Roof of a toy quadcopter's body, 200,000 a year, used in dry weather. Datum in mm: centre line x 0, ground z 0, nose −y.

- Lower shell: 35 wide at the waist; seam at z 41.2 ahead of y −5, z 33 to y 25, z 18 behind. It runs from the lamp housing at y −56 to the tail at y 55; it is 59 wide at the front seam, narrowing from y −27 to the waist, and 58 across the bulges round the rear hinges.
- Arm hinges: (±22, −26), knuckle top z 41; (±23, 42), top z 17.8; bores 4.4. Press a 4 x 1 rubber ring on each to 0.8. Lower half-pivots end at z 38 and 14.8, with 1.7 mm screws from below. Two 0.9 mm motor leads rise from each knuckle's top, 3.8 from its axis; as the arm folds they swing round the nose side of a front hinge and the tail side of a rear one. Keep clear of them.
- Arm springs: on pegs 7.4 inboard and 9 fore and aft of each hinge; keep them down, tops z 38.9 and 14.9.
- Each rotor pulls up with 0.53 N, 75 mm from its hinge.
- Board deck: top z 30.4, to be held down near x ±16.
- Plugs on the board reach z 40; the board needs air.
- Power button: 7 across at (0, 15), its flange stopping at z 38.7.
- Infrared sensors: 2.9 mm snouts through both flanks at y 8.5, z 36.8.
- Battery: 29 wide, top z 29.2, leaves through the tail.

The hinges set the inside. A post, 6 mm across at its end, comes down over each knuckle and ends 0.8 mm above it, which gives the rubber ring its squeeze. From there a 4.2 mm stub runs on to meet the lower half-pivot, and the screw bites into it. Gussets brace the posts against the rotor's lift, and ribs end 0.1 mm above the arm springs.

It is moulded in ABS, nominally 1.2 mm thick. Everything draws vertically except the two 3 mm sensor ports, which take one slide each.

Four tabs, 1.2 mm thick, reach down to z 30.4: they locate the shell inside the lower one and rest on the deck. A collar bored 7.2 mm guides the button and ends at z 38.7 as its seat. The tail opening is 30 mm wide and clears the battery's top by 0.2 mm. Three slots, 1.4 x 12 mm, vent the board.

The part in CadQuery (millimetres):

```python
"""Top shell."""

import math
import cadquery as cq

WALL, SHELL, RIB = 1.0, 1.2, 1.2  # small covers, the fuselage and battery shells, ribs
DRAFT = 1.0
PLAY = 0.2
SIDES = (1, -1)
LARGE = 1.7  # tapping screws
PILOT = {LARGE: 1.35}
FLANK_X = 17.6
BAY_Y, TAIL_Y = -39.6, 55  # back of the camera bay, and of the shells
WAIST_Z = 33
EAR_Z = 18
LAMP_X = 20
LAMP_Z = 41.2
BROW_Y = -56
SHOULDER_R = 9.6
SHOULDER_PLAN = [(32, BROW_Y), (32, -31.9), (17, -4.2)]
EAR_PLAN = [(14, 26), (20.3, 27), (28.3, 35.8), (29.3, 45), (20.5, 54.6), (14, 54.6)]
EAR_RIDGE = [(12, 27.4), (17, 27.8), (17.1, 37), (17.1, 44), (15.5, 50), (12, 50)]  # where its roof runs into the flank
EAR_EAVE_Z = 21.5
EAR_RIDGE_Z = 35
EAR_R = 5
SEAM = [(-90, LAMP_Z), (-5.2, LAMP_Z), (-4.4, WAIST_Z), (24.9, WAIST_Z), (25.7, EAR_Z), (90, EAR_Z)]  # y, z
CROWN_X = (LAMP_X, 15, 10, 0)
CROWN = [  # y, height of the widest line, heights at CROWN_X
    (-57, LAMP_Z, 50.8, 49.4, 47.4, 47), (-43, LAMP_Z, 50.2, 49.5, 48.5, 48.2), (-29, LAMP_Z, 48.8, 49, 49, 49),
    (-15, 40.6, 46.9, 48, 48.6, 49), (-1, 39, 45, 46.7, 47.6, 48.2), (13, 37, 43, 44.9, 46, 46.6),
    (27, 34.9, 40.9, 42.8, 44, 44.6), (41, 32.4, 38.4, 40.3, 41.5, 42.1), (55.5, 27.6, 33.6, 35.5, 36.6, 37.2)]
PORT_R = 1.5
SIDE_PORT = (8.5, 36.8)
BUTTON_Y, BUTTON_D, BUTTON_SEAT_Z = 15, 7, 38.7
ARM_H = 11
ROOT_Z = 4.4
PIVOT_D, PIVOT_JOINT_Z = 4.2, 8  # a stub from each shell; they butt at this height over the arm's underside
RING_GAP = 0.8
FRONT = dict(hinge=(22, -26), z=30, hand=1)
REAR = dict(hinge=(23, 42), z=6.8, hand=-1)
DETENT_SPAN = 18
DETENT_X = -7.4
DETENT_H = 3.5
DETENT_EYE = 3.6
PACK_X = 14.5
PACK_Z = (15.2, 29.2)
DECK_Y = (-37, 53.3)
DECK_Z = 29.4
RAIL_X = (11.1, 12.5)
TAB_Y = (1.5, 20)


def lean(depth, draft=DRAFT):
    return abs(depth) * math.tan(math.radians(draft))


def rect(x0, x1, y0, y1):
    return [(x0, y0), (x1, y0), (x1, y1), (x0, y1)]


def centred(x, y, w, h):
    return rect(x - w / 2, x + w / 2, y - h / 2, y + h / 2)


def sided(points, side):
    return [(side * x, y) for x, y in points]


def whole(half):
    return [*half, *sided(half, -1)[::-1]]


def inset(points, by):
    """The outline with every edge moved inward."""
    sense = math.copysign(1, sum(a[0] * b[1] - a[1] * b[0] for a, b in zip(points, [*points[1:], points[0]])))
    moved = []
    for a, b, c in zip([points[-1], *points], points, [*points[1:], points[0]]):
        m, n = (cq.Vector(p[1] - q[1], q[0] - p[0]).normalized() * sense for p, q in ((a, b), (b, c)))
        corner = cq.Vector(*b) + (m + n) * (by / (1 + m.dot(n)))
        moved.append((corner.x, corner.y))
    return moved


def outline(points, z, r=0.0, corners=()):
    """r rounds the corners of these numbers."""
    wire = cq.Wire.makePolygon([cq.Vector(x, y, z) for x, y in points], close=True)
    if r > 0:
        places = [cq.Vector(*points[k], z) for k in corners]
        wire = wire.fillet2D(r, [min(wire.Vertices(), key=lambda v: (v.Center() - p).Length) for p in places])
    return wire


def pad(points, z0, z1, draft=DRAFT):
    """The outline at z0, drawn to z1 and narrowing by the draft."""
    if draft:
        ends = [outline(points, z0), outline(inset(points, lean(z1 - z0, draft)), z1)]
        return cq.Workplane(obj=cq.Solid.makeLoft(ends, True))
    return cq.Workplane("XY", origin=(0, 0, z0)).polyline(points).close().extrude(z1 - z0)


def post(at, d, z0, z1, draft=DRAFT):
    """A round boss or hole of diameter d at z0, narrowing toward z1."""
    length = abs(z1 - z0)
    return cq.Workplane(obj=cq.Solid.makeCone(
        d / 2, d / 2 - lean(length, draft), length, cq.Vector(*at, z0), cq.Vector(0, 0, math.copysign(1, z1 - z0))))


def port(at, face):
    """An infrared port with the ring groove round it, in a wall whose outside lies at face."""
    hole = cq.Workplane("YZ", origin=(face - 1.6, *at)).circle(PORT_R).extrude(2.1)
    groove = cq.Workplane("YZ", origin=(face - 0.3, *at)).circle(2.7).circle(2.2).extrude(0.8)
    return hole.union(groove)


def pivot_stub(arm, root):
    """One shell's half of the pivot, from that height of the arm to the joint."""
    joint = arm["z"] + PIVOT_JOINT_Z
    neck = joint + math.copysign(0.25, root - PIVOT_JOINT_Z)
    tip = PIVOT_D / 2 - lean(neck - arm["z"] - root, 0.7)
    return (
        cq.Workplane("XZ", origin=(*arm["hinge"], 0))
        .polyline([(0, arm["z"] + root), (PIVOT_D / 2, arm["z"] + root), (tip, neck), (tip - 0.2, joint), (0, joint)])
        .close()
        .revolve(360, (0, 0, 0), (0, 1, 0))
    )


def detent_z(arm):
    return arm["z"] + ROOT_Z + (WALL if arm is FRONT else PLAY)


def detent_pegs(arm):
    x, y = arm["hinge"]
    return [(x + DETENT_X, y + end * DETENT_SPAN / 2) for end in SIDES]


def above_seam():
    return cq.Workplane("YZ").polyline([*SEAM, (90, 90), (-90, 90)]).close().extrude(100, both=True)


def waist_plan(z, t):
    """The flanks and the tail at height z; they are widest at the waist seam."""
    by = t + lean(1) * (z - WAIST_Z)
    tail = TAIL_Y - t - lean(1) * (z - EAR_Z)
    return rect(by - FLANK_X, FLANK_X - by, BAY_Y + t, tail)


def canopy(t):
    def section(y, base, *heights):
        rise, r = heights[0] - base - 1.1 * t, SHOULDER_R - t
        half = [(LAMP_X + r * math.cos(a), base + rise * math.sin(a)) for a in map(math.radians, (1, 20, 40, 65))]
        half += [(x, z - 1.1 * t) for x, z in zip(CROWN_X, heights)]
        points = [*half, *sided(half[:-1], -1)[::-1]]
        return (
            cq.Workplane("XZ", origin=(0, y, 0))
            .spline(points)
            .lineTo(points[-1][0], 0)
            .lineTo(points[0][0], 0)
            .close()
            .val()
        )

    low = EAR_Z - 1 - t
    plan = cq.Workplane(obj=cq.Solid.makeLoft([outline(waist_plan(z, t), z) for z in (low, 60)], True))
    plan = plan.union(pad(inset(whole(SHOULDER_PLAN), t - lean(1 + t)), LAMP_Z - 1 - t, 60))
    skin = cq.Workplane(obj=cq.Solid.makeLoft([section(*row) for row in CROWN])).intersect(plan)
    for side in SIDES:
        ear, ridge = sided(EAR_PLAN, side), sided(EAR_RIDGE, side)
        levels = ((inset(ear, t - lean(1 + t)), low), (inset(ear, t + lean(EAR_EAVE_Z - EAR_Z)), EAR_EAVE_Z - t / 2), (inset(ridge, t * 1.1), EAR_RIDGE_Z - t / 2))
        skin = skin.union(cq.Workplane(obj=cq.Solid.makeLoft([outline(*level, EAR_R - t, (2, 3)) for level in levels], True)))
    return skin


def make_fittings(within):
    fittings = cq.Workplane()
    for arm in (FRONT, REAR):  # the pivots' posts and their gussets
        (x, y), low = arm["hinge"], arm["z"] + ARM_H + RING_GAP
        fittings = fittings.union(post((x, y), 6.4, low + 12, low))
        for plan in (centred(x, y + 6.5 * arm["hand"], 1.5, 13), centred(x + 5, y, 10, 1.5)):
            fittings = fittings.union(pad(plan, low + 12, low + 1, draft=0.55))
    for y in TAB_Y:  # tabs that locate the shells and hold the deck down
        fittings = fittings.union(pad(rect(14.8, FLANK_X - 0.45, y - 0.8, y + 0.8), 50, WAIST_Z + 0.1, draft=0.5))
    for x, y in detent_pegs(FRONT):  # ribs that keep the detent springs on their pegs and back their eyes
        back, low = x - DETENT_EYE / 2, detent_z(FRONT) + 1
        bevel = (
            cq.Workplane("XZ", origin=(0, y, 0))
            .polyline([(back - 0.5, low), (back + 0.1, low), (back + 0.1, low + 1)])
            .close()
            .extrude(1, both=True)
        )
        fittings = (
            fittings
            .union(pad(centred(x, y, 4.8, 1.8), 50, detent_z(FRONT) + DETENT_H + 0.1, draft=0.55))
            .union(pad(rect(back - 2.3, back + 0.05, y - 0.9, y + 0.9), 50, low, draft=0.55))
            .cut(bevel)
        )
    keepers, low = [centred(x + 1.8, y, 3, 1.8) for x, y in detent_pegs(REAR)], detent_z(REAR) + DETENT_H + 0.1
    for plan in keepers:
        fittings = fittings.union(pad(plan, 50, low, draft=0.55))
    fittings = fittings.union(pad(centred(RAIL_X[1], DECK_Y[1] - 0.5, 1.5, 4), 50, DECK_Z + WALL, draft=0.55))  # holds the deck's tail down
    fittings = fittings.intersect(within)
    for plan in keepers:
        fittings = fittings.union(pad(inset(plan, lean(50 - EAR_Z, 0.55)), EAR_Z, low, draft=0.55))
    for arm in (FRONT, REAR):
        joint = arm["z"] + PIVOT_JOINT_Z
        fittings = fittings.union(pivot_stub(arm, ARM_H + RING_GAP))
        fittings = fittings.cut(post(arm["hinge"], PILOT[LARGE] + 0.05, joint, joint + 8, 0.6))
    for y in TAB_Y:
        fittings = fittings.union(pad(rect(15, FLANK_X - SHELL - 0.15, y - RIB / 2, y + RIB / 2), WAIST_Z + 0.2, DECK_Z + WALL, draft=0))
    return fittings.mirror("YZ", union=True)


def make_top_shell():
    middle = canopy(WALL / 2)
    fittings = make_fittings(middle)
    openings = port(SIDE_PORT, FLANK_X - lean(SIDE_PORT[1] - WAIST_Z)).mirror("YZ", union=True)
    openings = openings.union(battery_gate()).union(button_bore())
    for x in (-4.5, 0, 4.5):  # vents over the flight board
        openings = openings.union(pad(centred(x, -8, 1.4, 12), 44, 55, draft=0))
    # guides the button and seats its flange
    collar = post((0, BUTTON_Y), BUTTON_D + 3, 50, BUTTON_SEAT_Z).intersect(middle)
    return (
        canopy(0)
        .cut(canopy(SHELL))
        .intersect(above_seam())
        .union(fittings)
        .union(collar)
        .cut(openings)
    )


def button_bore():
    return post((0, BUTTON_Y), BUTTON_D + PLAY, BUTTON_SEAT_Z, 50, 0.6)


def battery_gate():
    return pad(rect(-PACK_X - 0.5, PACK_X + 0.5, TAIL_Y - 6, 70), EAR_Z - 1, PACK_Z[1] + PLAY)


result = make_top_shell()
```
